The control box of a harvesting robot hangs under the crate, where juice and water drip. It needs a removable lid.

Take the middle of the box's opening as datum. The opening is 157 mm in x and 377 mm in y. Around it lies a foam gasket, 8 mm wide and 3 mm thick, on a flat rim. Eight M4 threaded posts stand 2 mm above the rim, at x ±91 and y ±62 and ±186. They set the height to which the foam is squeezed, and it pushes back with up to 35 kPa.

Frame rails stand at y ±200 and rise 40 mm from the rim. They leave no room for posts along the two short ends, yet the seal must hold there too. Above the lid 35 mm is free, but for a 5 mm battery cable that lies across it in x, at y 143. 30 a year.

The difficulty is at the short ends, where 182 mm lies between the corner screws and the foam pushes up with 0.035 x 8 = 0.28 N/mm. A flat 1.5 mm sheet would bow there by several millimetres and open the seal.

So I fold both short ends up, to 12 mm high. The flange alone has 1.5 x 12³ / 12 = 216 mm⁴. It bends by about 0.26 mm under the foam, which is squeezed by 1 mm. Folding up, not down, keeps the sealing face flat and uses the free height.

The lid is laser-cut from 5052 sheet and powder coated against juice. It measures 196 x 396 mm, so it covers the gasket and stays 2 mm from each rail. Eight 4.5 mm holes match the posts.

CAD program (build123d, mm):

```python
"""Box lid. The middle of the box's opening lies at x = 550, y = 0; z = 0 is the lid's underside, 2 above the rim."""

import math
from collections import defaultdict, namedtuple
from build123d import *

Z = Vector(0, 0, 1)
CLEAR = {1.6: 1.8, 3: 3.4, 4: 4.5, 5: 5.5, 6: 6.6, 8: 9}  # ISO 273 medium holes
K_FACTOR = 0.38
SHEET = 1.5
BOX_X = (470, 630)
BOX_Y = 190
BOX_FLANGE = 18
GASKET_W = 8
LID_SCREWS = [(x, y) for x in (BOX_X[0] - 11, BOX_X[1] + 11) for y in (-186, -62, 62, 186)]
LID_FLANGE = 12
Bend = namedtuple("Bend", "start end angle")  # the flange lies to the right of the line


def frame(point, axis=Z, along=None):
    """A place whose z runs along axis and whose x runs along along."""
    return Location(Plane(origin=point, z_dir=axis, x_dir=along))


def half(size, middle=0):
    return middle - size / 2, middle + size / 2


def outline(corners, radius=0):
    """A polygon; a corner's third number is its own radius."""
    with BuildSketch(mode=Mode.PRIVATE) as shape:
        Polygon(*(c[:2] for c in corners), align=None)
        for corner in corners:
            if r := corner[2] if len(corner) > 2 else radius:
                fillet(shape.vertices().sort_by_distance((*corner[:2], 0))[0], r)
    return shape.sketch


def rectangle(x, y, radius=0):
    return outline([(x[0], y[0]), (x[1], y[0]), (x[1], y[1]), (x[0], y[1])], radius)


def holes(d, places):
    """Round holes in the open sketch."""
    with Locations(*places):
        Circle(d / 2, mode=Mode.SUBTRACT)


def drill(drillings):
    """Cuts drilled holes, with the drill's point and the thread at its major diameter."""
    tools = []
    for at, along, d, depth, thread in drillings:
        mouth = [(thread[0] / 2, 0), (thread[0] / 2, thread[1]), (d / 2, thread[1])] if thread else [(d / 2, 0)]
        corners = [(0, 0), *mouth, (d / 2, depth), (0, depth + 0.3 * d)]
        tools.append(frame(at, along) * Solid.revolve(Face(Wire.make_polygon([(r, 0, z) for r, z in corners])), 360, Axis.Z))
    add(tools, mode=Mode.SUBTRACT)


def allowance(t, angle=90):
    """The flat length of a bend whose inside radius is the thickness."""
    return math.radians(abs(angle)) * (1 + K_FACTOR) * t


def setback(t, angle=90):
    """From a bend's outer corner to its line in the flat."""
    return 2 * t * math.tan(math.radians(abs(angle) / 2)) - allowance(t, angle) / 2


def fold(flat, t, bends=()):
    """Thickens a flat pattern and folds it; each bend starts on the base or on an earlier flange."""
    zones = []
    for start, end, angle in bends:
        start, end = Vector(start), Vector(end)
        across = (end - start).normalized().cross(Z) * allowance(t, angle)
        zones.append((start - across / 2, end - across / 2, across))
    strips = [Face(Wire.make_polygon([a, b, b + across, a + across])) for a, b, across in zones]
    panels = (flat - strips if strips else flat).faces()
    places, solids = defaultdict(Location), []
    for (a, b, across), bend in zip(zones, bends):
        root, flange = (min(range(len(panels)), key=lambda k: panels[k].distance_to((a + b) / 2 + across * f)) for f in (-0.1, 1.1))
        hinge = Axis(a + Z * (2 * t if bend.angle > 0 else -t), (a - b) * math.copysign(1, bend.angle))
        solids.append(places[root] * Solid.revolve(Face(Wire.make_polygon([a, b, b + Z * t, a + Z * t])), abs(bend.angle), hinge))
        places[flange] = places[root] * Pos(hinge.position) * Location((0, 0, 0), hinge.direction, abs(bend.angle)) * Pos(-hinge.position - across)
    add(solids + [places[k] * Solid.extrude(panel, Z * t) for k, panel in enumerate(panels)])


def trough_bends(x, y):
    near, far = y[0] + setback(SHEET), y[1] - setback(SHEET)
    return [Bend((x[0], near), (x[1], near), 90), Bend((x[1], far), (x[0], far), 90)]


def up_the_walls(y, height):
    """Where a height over a trough's underside lies in its flat, on the near and on the far wall."""
    return y[0] + 2 * setback(SHEET) - height, y[1] - 2 * setback(SHEET) + height


LID = ((BOX_X[0] - BOX_FLANGE, BOX_X[1] + BOX_FLANGE), half(2 * (BOX_Y + GASKET_W)))
LID_BENDS = trough_bends(*LID)


def box_lid_flat():
    """The side rails leave no room for screws at its two ends; folded up, these stay straight and keep the gasket squeezed."""
    with BuildSketch() as flat:
        add(rectangle(LID[0], up_the_walls(LID[1], LID_FLANGE), 4))
        holes(CLEAR[4], LID_SCREWS)
    return flat.sketch


flat = box_lid_flat()
t = SHEET
drillings = ()
bends = LID_BENDS

with BuildPart() as sheet:
    fold(flat, t, bends)
    if drillings:
        drill(drillings)

result = sheet.part
```
